- One of the props under the plate that carries a cable conduit's swivel, inside a robot's outer arm.
- Datum: elbow axis at x = y = 0, arm's rim at z = 0, +x to the rear. This prop stands on the −y side.
- Below: a bracket's foot with its top at z = 2, from y = −38.5 to −49.5, with M4 screws at (−34, −44) and (−12, −44).
- Above: the plate's underside at z = 140.5, with an M4 countersunk screw coming down at (15, −22.5).
- Keep clear of: a 60 mm square motor on the axis; the bracket's wall, with its rear face at x = −41 and a 4 mm high M4 screw head on it at y = −40.5, z = 17; a shelf with its underside at z = 55.5, from x = −43 to −2, and two screw heads 1.7 mm high under it at (−32, −33) and (−8, −33); a circuit board above it that ends at x = 2; a nut of 18.5 mm radius on the axis, under the plate.
- Load: a share of under 1 kg of hose and leads, shaken at up to 20 m/s².
- 300 a year.

The foot and the top are not above each other, and a shelf and a board lie between them. The part therefore rises from its foot, runs rearward under the shelf and only then goes up.

It is cut from 4 mm 5052 sheet and bent twice to a Z with 5 mm inside radii. The low part stops at z = 51.5, 4 mm under the shelf and 2.3 mm under its screw heads. The upright is 22 mm wide and starts at x = 4, 2 mm behind the board. Its inner face is at y = −31.5, 1.5 mm from the motor.

The prop is held only at its foot, 134.5 mm below its top. Taken as 22 mm wide all the way down, it bends under 20 N on this prop alone by about 20 × 134.5³ / (3 × 70,000 × 117) = 2.0 mm. Its twin on the +y side takes half of the load, which leaves about 1 mm, and the hose follows that.

The top lip turns inward to y = −16.5 and has a 5.4 mm hole for a clinch nut, because nobody can hold a loose nut there. The hole's edge is only 1.3 mm from the start of the bend, which would pull it out of round, so it is cut small in the flat sheet and reamed to 5.4 mm after bending. Two 4.5 mm holes take the foot's screws. Their edges are as close to the lower bend, which starts at y = −40.5: 44 − 2.25 − 40.5 = 1.25 mm. They too are cut small in the flat sheet, and drilled to 4.5 mm from below after bending.

The lip's two corners have a radius of 8 mm, because the front one passes close to the nut on the axis. With a 6 mm radius it would clear it by only √(10² + 22.5²) − 6 − 18.5 = 0.1 mm, which the nut's play and the bending tolerance can use up. The 8 mm radius leaves √(12² + 24.5²) − 8 − 18.5 = 0.8 mm.

CAD program (CadQuery, mm):

```python
"""Left conduit support."""

import cadquery as cq

CLEAR = {3: 3.4, 4: 4.5, 5: 5.5, 6: 6.6, 8: 9}
CLINCH_HOLE = {4: 5.4, 5: 6.4}
SHEET = 2
SOCKET_R = 6
LIP_CORNER_R = 8  # the front corner clears the swivel's nut by 0.8
SUPPORT_T = 4
SUPPORT_BEND = 5
SUPPORT_SUNK = 3.5
SUPPORT_Y, SUPPORT_X, SUPPORT_FOOT, SUPPORT_KNEE, SUPPORT_LIP, SUPPORT_NUT_AT = 35.5, (4, 26), (-38.5, -6), 51.5, 16.5, (15, 22.5)
POST_Y = 44
BRACKET_X = (-34, -12)
COVER_H = 148
BRACKET_FOOT_W = 11
SUPPORT_TOP = COVER_H - SUPPORT_SUNK

SUPPORT_H, SUPPORT_HEM = SUPPORT_TOP - SUPPORT_T, SHEET + SUPPORT_T + SUPPORT_BEND + SOCKET_R
side = -1

toe, foot, (front, rear) = POST_Y + BRACKET_FOOT_W / 2, SHEET + SUPPORT_T, SUPPORT_X
inner_y = SUPPORT_Y - SUPPORT_T
middle = (SUPPORT_FOOT[0] + rear) / 2


def bend_edge(y, z):
    return cq.selectors.NearestToPointSelector((middle, side * y, z))


# The bent strip: foot, upright and lip
section = [
    (toe, foot),
    (SUPPORT_Y, foot),
    (SUPPORT_Y, SUPPORT_H),
    (SUPPORT_LIP, SUPPORT_H),
    (SUPPORT_LIP, SUPPORT_H - SUPPORT_T),
    (inner_y, SUPPORT_H - SUPPORT_T),
    (inner_y, SHEET),
    (toe, SHEET),
]
support = (
    cq.Workplane("YZ", origin=(SUPPORT_FOOT[0], 0, 0))
    .polyline([(side * y, z) for y, z in section])
    .close()
    .extrude(rear - SUPPORT_FOOT[0])
    .edges(bend_edge(SUPPORT_Y, foot) + bend_edge(inner_y, SUPPORT_H - SUPPORT_T))
    .fillet(SUPPORT_BEND)
    .edges(bend_edge(inner_y, SHEET) + bend_edge(SUPPORT_Y, SUPPORT_H))
    .fillet(SUPPORT_BEND + SUPPORT_T)
)

# Cut away above the knee and below the hem
pocket = cq.Workplane("XY").box(2 * COVER_H, 2 * COVER_H, 2 * COVER_H).edges("|Y").fillet(SOCKET_R)
support = (
    support
    .cut(pocket.translate((front - COVER_H, 0, SUPPORT_KNEE + COVER_H)))
    .cut(pocket.translate((SUPPORT_FOOT[1] + COVER_H, 0, SUPPORT_HEM - COVER_H)))
)

# Lip corners, then the holes in the foot and the lip
support = (
    support
    .edges("|Z and >Y")
    .fillet(LIP_CORNER_R)
    .copyWorkplane(cq.Workplane("XY", origin=(0, 0, SUPPORT_H)))
    .pushPoints([(x, side * POST_Y) for x in BRACKET_X])
    .hole(CLEAR[4])
    .pushPoints([(SUPPORT_NUT_AT[0], side * SUPPORT_NUT_AT[1])])
    .hole(CLINCH_HOLE[4])
)

result = support
```
